- Steel-to-aluminium link in a fan clutch: holds the main bearing in the housing and passes a magnet's flux.
- Datum: axis z.
- Bearing: 55 mm outside, z 4 to 23, to be held both ways. The fan pulls the housing toward -z with 300 N.
- Die-cast aluminium housing: surrounds the insert from z 12 to 22 and must neither slide nor leak.
- Toothed steel ring: 2 mm thick, 62.1 mm hole, underside at z 23. Flux enters here.
- Steel reservoir wall: inner radius 33.2 mm, z 1 to 11, turning at another speed. Flux leaves across this gap.
- Reservoir's foot: top at z 2, from radius 30 mm outward.
- Parts that stand still begin at z 26.5.
- Up to 150 °C. 50,000 a year.

Mild steel S235 answers both jobs: it conducts flux, and it grows with the bearing. A seat cut in aluminium would open by about 0.08 mm at 150 °C and lose the 0.03 mm press fit. The ring is turned from tube and nickel plated.

The outside is 65 mm, which leaves a 0.7 mm running gap to the reservoir. Two grooves, 2 mm wide and 1 mm deep, let the casting lock in as it shrinks. The wall is 5 mm, and 4 mm under the grooves.

The fan's pull goes into a solid shoulder at z 23. It bears on a ring 2 mm wide, about 330 mm², so 300 N is under 1 MPa. The other end is a thin lip rolled 1.3 mm over the bearing, which only has to keep it in. It ends at z 3, nearly 2 mm from the reservoir's foot.

A 62 mm neck centres the toothed ring, and its edge is staked outward over it.

CAD program (FreeCAD, mm):

```python
"""Flux insert."""

import FreeCAD as App
import Part
from FreeCAD import Vector

main_bearing, main_z = (30, 55, 19, 38), 4  # double-row 3006: bore, outside, width, inner ring
main_top = main_z + main_bearing[2]
tight_grip = 0.015
main_bore_r = main_bearing[1] / 2 - tight_grip
main_shoulder_r = 25.5
lip_reach = 1.3
lip_wall = 1.2
lip_h = 1
insert_r, insert_neck_r, insert_flare, anchor_zs, anchor_w, anchor_depth = 32.5, 31, 0.8, (14, 18), 2, 1
target_t = 2
target_top = main_top + target_t


def rolled_lip(bore_r, z):
    """The section of a lip that is rolled over a bearing's outer ring."""
    return [(bore_r - lip_reach, z), (bore_r - lip_reach, z - lip_h), (bore_r + lip_wall, z - lip_h), (bore_r + lip_wall, z)]


def round_rim(shape, r, z, fillet_r):
    """Fillet the circular edge of radius r at height z."""
    rim = [e for e in shape.Edges
           if isinstance(e.Curve, Part.Circle) and abs(e.Curve.Radius - r) < 1e-4 and abs(e.Curve.Center.z - z) < 1e-4]
    return shape.makeFillet(fillet_r, rim)


insert_top = target_top + 0.7
anchors = [c for z in anchor_zs for c in ((insert_r, z), (insert_r - anchor_depth, z), (insert_r - anchor_depth, z + anchor_w), (insert_r, z + anchor_w))]

neck = insert_neck_r
head = [(neck + insert_flare, target_top), (neck + insert_flare, insert_top), (neck, insert_top), (neck - 0.7, target_top), (neck - 1.5, insert_top)]
section = [(main_shoulder_r, main_top), (main_bore_r, main_top), (main_bore_r, main_z), *rolled_lip(main_bore_r, main_z), (insert_r, main_z), *anchors,
           (insert_r, main_top), (neck, main_top), (neck, target_top), *head, (main_shoulder_r, insert_top)]
profile = Part.Face(Part.makePolygon([Vector(r, 0, z) for r, z in section + section[:1]]))
flux_insert = Part.makeSolid(profile.revolve(Vector(0, 0, 0), Vector(0, 0, 1), 360))

# outer corners of the lip and the head
flux_insert = round_rim(flux_insert, main_bore_r + lip_wall, main_z - lip_h, 0.8)
flux_insert = round_rim(flux_insert, neck + insert_flare, insert_top, 0.5)

result = flux_insert
Part.show(result)
```
